- Carries a brake disc on a motor shaft: the disc must slide along it while it passes torque.
- Datum: the hub's front end, on the axis.
- Shaft 25 mm, with key 8 x 7 x 28 standing 3 mm proud. Circlips on the shaft bear at 0 and 30.
- Disc: aluminium, 17 long, at 2.3 to 19.3; 22 inner teeth of module 2, 20° pressure angle, 41.4 across their tips and 48.6 across their roots. It slides 0.3 each time the brake works.
- Torque: up to 125 Nm, both ways.
- Runs dry, among lining dust, inside a bore of 54.
- One a motor, 3,000 a year.

Torque through a small key decides the material. At 14 mm radius 125 Nm makes 8,900 N, and the key bears on 20 mm of straight length and 2.6 of height inside its chamfer: about 170 MPa. C45 takes that.

The blank is turned to 48 outside and 30 long, so it fills the space between the circlips. The keyway is broached through to 15.8 from the axis, and the teeth are hobbed over the full length, so the disc can slide without meeting a step. From the keyway's corner to the nearest tooth root, 3.3 mm of steel is left.

The teeth are cut 0.15 thinner than their spaces. Without that play, dust would stop the disc from sliding and the brake would drag. The cost is that a held shaft can rock by 0.15 / 22, or 0.4°.

CAD program (FreeCAD, mm):

```python
"""Brake hub."""

import FreeCAD as App
import Part
from FreeCAD import Vector
from math import acos, cos, degrees, radians, sin, tan

BRAKE_SEAT_D = 25
BRAKE_KEY = (8, 7, 28)
MODULE = 2
TEETH = 22
BACKLASH = 0.15
BRAKE_HUB_L = 30


def polar(r, angle):
    return Vector(r * cos(radians(angle)), r * sin(radians(angle)), 0)


def section(points):
    """Half a section of (radius, z), to be revolved about Z."""
    corners = [Vector(r, 0, z) for r, z in points]
    return Part.Face(Part.makePolygon(corners + corners[:1]))


def ring_section(bore, outside, z0, z1, edge=0.0):
    a, b = bore / 2, outside / 2
    if not edge:
        return section([(a, z0), (b, z0), (b, z1), (a, z1)])
    return section([(a + edge, z0), (b - edge, z0), (b, z0 + edge), (b, z1 - edge), (b - edge, z1), (a + edge, z1), (a, z1 - edge), (a, z0 + edge)])


BRAKE_KEYWAY_TO = BRAKE_SEAT_D / 2 + 3.3


def tooth_flank(backlash, radii):
    """(radius, half angle) along an involute flank of 20 degrees."""
    base = MODULE * TEETH / 2 * cos(radians(20))
    involute = lambda angle: degrees(tan(angle) - angle)
    return [(r, 90 / TEETH - degrees(backlash / (MODULE * TEETH)) + involute(radians(20)) - involute(acos(min(base / r, 1)))) for r in radii]


def spline(points):
    curve = Part.BSplineCurve()
    curve.interpolate(points)
    return curve.toShape()


def toothed_outline(flank):
    edges = []
    (root, at_root), (tip, at_tip) = flank[0], flank[-1]
    for k in range(TEETH):
        a, b = k * 360 / TEETH, (k + 1) * 360 / TEETH
        edges += [
            spline([polar(r, a - half) for r, half in flank]),
            Part.Arc(polar(tip, a - at_tip), polar(tip, a), polar(tip, a + at_tip)).toShape(),
            spline([polar(r, a + half) for r, half in flank[::-1]]),
            Part.Arc(polar(root, a + at_root), polar(root, (a + b) / 2), polar(root, b - at_root)).toShape(),
        ]
    return Part.Face(Part.Wire(edges))


PITCH_R = MODULE * TEETH / 2
HUB_FLANK = tooth_flank(BACKLASH, [PITCH_R + MODULE * k for k in (-1.25, -0.65, -0.3, 0.1, 0.5, 1)])

# The section starts in a tooth gap beside the keyway, so the seams are cut away
profile = ring_section(BRAKE_SEAT_D, 2 * (PITCH_R + MODULE), 0, BRAKE_HUB_L, 0.5)
profile.rotate(Vector(0, 0, 0), Vector(0, 0, 1), 180 / TEETH)
hub = profile.revolve(Vector(0, 0, 0), Vector(0, 0, 1), 360)

teeth = toothed_outline([*HUB_FLANK, *tooth_flank(BACKLASH, [PITCH_R + 1.1 * MODULE])])
hub = hub.common(teeth.extrude(Vector(0, 0, BRAKE_HUB_L)))

keyway = Part.makeBox(BRAKE_KEYWAY_TO, BRAKE_KEY[0], BRAKE_HUB_L, Vector(0, -BRAKE_KEY[0] / 2, 0))
hub = hub.cut(keyway)

result = hub
Part.show(result)
```
